Inside a robot's elbow, a motor pinion turns a slim shaft that runs on to the wrist. The part wanted is the wheel on that shaft. Distances are from the shaft's shoulder.

- Shaft: 15 mm, from its shoulder at 0, with a key 5 x 5 x 25 mm.
- Bearing: begins at 27 mm. The wheel sets its place and may touch only its inner ring, 20.4 mm across; the outer ring begins at 26.6 mm.
- Pinion: 38 teeth, module 2, 20°, centres 96 mm, teeth from 0 to 14 mm.
- A neighbouring shaft's end turns 2.5 mm in front of the shoulder.
- Torque: 20 N m peak, with the losses on the way to the wrist, reversing all day. No play may grow between wheel and shaft.
- Lubrication: grease.
- Make 600 a year.

Centres of 96 mm and a 38-tooth pinion leave 58 teeth for the wheel. They are 14 mm wide, like the pinion's, and start flush with the shoulder.

A key alone would work loose under reversing torque, so the wheel is shrunk on. Its bore is 0.015 mm under the shaft, which gives roughly 60 MPa of pressure. Over 27 mm of length that holds about three times the 20 N m, and the key only backs it up.

The hub runs on to the bearing and sets its place. At 23 mm across it stays inside the outer ring, but only 1.4 mm of wall is left at the keyway's corners. Carburised, so thin a wall would harden right through and could crack under the shrink fit. The hub is therefore kept soft while the 16MnCr5 teeth are case-hardened. The bore is ground last. Each tooth is cut 0.12 mm thin for growth in the quench.

The part in CadQuery (millimetres):

```python
"""Spin wheel."""

import math
import cadquery as cq

EDGE = 0.5
SHRINK = 0.015  # hubs that go on warm are so much under their shafts; the fit takes the reversing torque, and the key backs it up
WHEEL_BACKLASH = 0.12  # off each tooth of a large wheel such as this, which grows most in the quench
KEY_W, KEY_HUB = 5, 2.3  # DIN 6885 A, with the keyway depth in the hub
MODULE = 2  # all spur gears
BOX_BACK = -123
WHEEL_TEETH = 58
FACE = 14  # of the wrist's wheels
SPIN_TEETH_X = -150

BORE = 15 - SHRINK
HUB_D = 23
HUB_LENGTH = BOX_BACK - SPIN_TEETH_X


def half_tooth(module, count, r, backlash):
    """Half the angle that a 20 degree involute tooth takes at radius r."""
    pitch = module * count / 2

    def involute(at):
        a = math.acos(min(1, pitch * math.cos(math.radians(20)) / at))
        return math.tan(a) - a

    return (math.pi * module / 2 - backlash) / 2 / pitch + involute(pitch) - involute(r)


def tip_d(module, count):
    return module * (count + 2)


def teeth(module, count, width, backlash):
    """The gaps of a spur gear; a tooth stands on +x."""
    pitch = module * count / 2
    root = pitch - 1.25 * module
    low = max(pitch - 0.85 * module, pitch * math.cos(math.radians(20)))

    def gap(r):
        return math.pi / count - half_tooth(module, count, r, backlash)

    def spot(r, a):
        return (r * math.cos(a), r * math.sin(a))

    flank = [spot(r, gap(r)) for r in (low, pitch, pitch + 1.1 * module)]
    toe = spot(root, gap(low) * 0.3)
    # half of the gap, mirrored about its middle
    cut = (
        cq.Workplane("XY")
        .moveTo(toe[0], 0)
        .lineTo(*toe)
        .tangentArcPoint(flank[0], relative=False)
        .threePointArc(flank[1], flank[2])
        .lineTo(pitch + 1.2 * module, 0)
        .mirrorX()
        .extrude(width)
        .val()
    )
    return (
        cq.Workplane("XY")
        .polarArray(0, 180 / count, 360, count)
        .eachpoint(lambda loc: cut.moved(loc))
    )


# toothed disc, hub and bore
gear = (
    cq.Workplane("XY")
    .circle(tip_d(MODULE, WHEEL_TEETH) / 2)
    .extrude(FACE)
    .edges("%CIRCLE")
    .chamfer(EDGE)
    .faces(">Z")
    .workplane()
    .circle(HUB_D / 2)
    .extrude(HUB_LENGTH - FACE)
    .faces(">Z")
    .edges()
    .chamfer(EDGE)
    .faces(">Z")
    .workplane()
    .hole(BORE)
    .edges(cq.selectors.RadiusNthSelector(0))
    .chamfer(EDGE)
)

gear = gear.cut(teeth(MODULE, WHEEL_TEETH, FACE, WHEEL_BACKLASH))

# a broached keyway in the hub, toward +x
keyway = cq.Workplane("XY").box(
    BORE / 2 + KEY_HUB, KEY_W, HUB_LENGTH, centered=(False, True, False)
)
result = gear.cut(keyway)
```
